A body-powered arm is worked by a strap across the wearer's back, and this small link joins that strap to the control cable. At one end a 1.5 mm braided line enters on the centreline and has to be held by its own knot; at the other, about 20 mm along the same line, a 15 mm tape is sewn on. The pull reaches 100 N, thousands of times over, and its direction shifts with the wearer's back. At rest the link's nose is drawn against a face 12 mm wide and 16.5 mm high, with the cable's mouth midway across it and 6 mm from its outer edge. It lies under clothing, so it should be small and have no sharp corners; 40 a year.

A guide would fight the changing direction of the strap, so the link hangs free between line and tape and lines itself up. It is a PETG plate 6 mm thick, printed flat so that the pull stays in the layers.

The line enters through a 1.9 mm bore and is knotted in a 5.5 mm window, which is open on both faces for tying. Beside the window 5.5 by 6 mm of plastic remains, 32 mm² after the chamfers, so 100 N gives 3 MPa.

The tape goes round a bar behind an eye of 17.5 by 2.5 mm. The bar is 5 mm deep along the pull. Spread by the tape over the middle 15 mm of the 17.5 mm span, 100 N bends it with 0.25 N m, about 10.5 MPa with its edges chamfered, which leaves room for repeated pulls. The nose is 9 mm wide and sits within the face it rests on. The outer corners behind the nose are rounded to 3 mm. The nose's own two corners are rounded to 1 mm, and the edges of both faces, the eye's included, are chamfered by 0.5 mm; left square, they would catch on clothing, and chafe the tape where it bends round the bar. The nose keeps a flat of 7.2 by 5 mm to rest on.

The part in FreeCAD (millimetres):

```python
"""Strap slider. The hanger at the grip cable's end, which is knotted in its window. The control strap is sewn round the bar of its eye; it has no guide, and so lines up with the pull."""

import FreeCAD as App
import Part
from FreeCAD import Vector

SLIDER_T, SLIDER_NOSE, SLIDER_KNOT, SLIDER_EYE_AT, SLIDER_EYE, SLIDER_BAR = 6, 9, (8, 5.5), 18, (2.5, 17.5), 5  # for 15 mm tape
LINE_D = 1.5


def rod(start, end, d):
    way = end - start
    return Part.makeCylinder(d / 2, way.Length, start, way)


(knot_x, knot_d), (eye_l, eye_w) = SLIDER_KNOT, SLIDER_EYE
half = [(0, SLIDER_NOSE / 2), (knot_x, SLIDER_NOSE / 2 + 1), (SLIDER_EYE_AT - eye_l, eye_w / 2 + 3), (SLIDER_EYE_AT + eye_l / 2 + SLIDER_BAR, eye_w / 2 + 3)]
bottom = -SLIDER_T / 2
up = Vector(0, 0, SLIDER_T)

points = [Vector(x, -y, bottom) for x, y in half] + [Vector(x, y, bottom) for x, y in reversed(half)]
slider = Part.Face(Part.makePolygon(points + points[:1])).extrude(up)
corners = [e for e in slider.Edges if abs(e.CenterOfMass.z) < 1e-4 and e.CenterOfMass.x > 1]
slider = slider.makeFillet(3, corners)
nose = [e for e in slider.Edges if abs(e.CenterOfMass.z) < 1e-4 and e.CenterOfMass.x < 1e-4]
slider = slider.makeFillet(1, nose)  # the nose's corners

r = eye_l / 2
y = eye_w / 2 - r
left, right = SLIDER_EYE_AT - r, SLIDER_EYE_AT + r
eye = Part.Wire([
    Part.LineSegment(Vector(right, -y, bottom), Vector(right, y, bottom)).toShape(),
    Part.Arc(Vector(right, y, bottom), Vector(SLIDER_EYE_AT, y + r, bottom), Vector(left, y, bottom)).toShape(),
    Part.LineSegment(Vector(left, y, bottom), Vector(left, -y, bottom)).toShape(),
    Part.Arc(Vector(left, -y, bottom), Vector(SLIDER_EYE_AT, -y - r, bottom), Vector(right, -y, bottom)).toShape(),
])
slider = slider.cut(Part.Face(eye).extrude(up))
slider = slider.cut(Part.makeCylinder(knot_d / 2, SLIDER_T, Vector(knot_x, 0, bottom)))

rims = [e for e in slider.Edges if abs(abs(e.CenterOfMass.z) - SLIDER_T / 2) < 1e-4]
slider = slider.makeChamfer(0.5, rims)  # edges of both faces, to spare clothing and tape
slider = slider.cut(rod(Vector(0, 0, 0), Vector(knot_x, 0, 0), LINE_D + 0.4))

result = slider
Part.show(result)
```
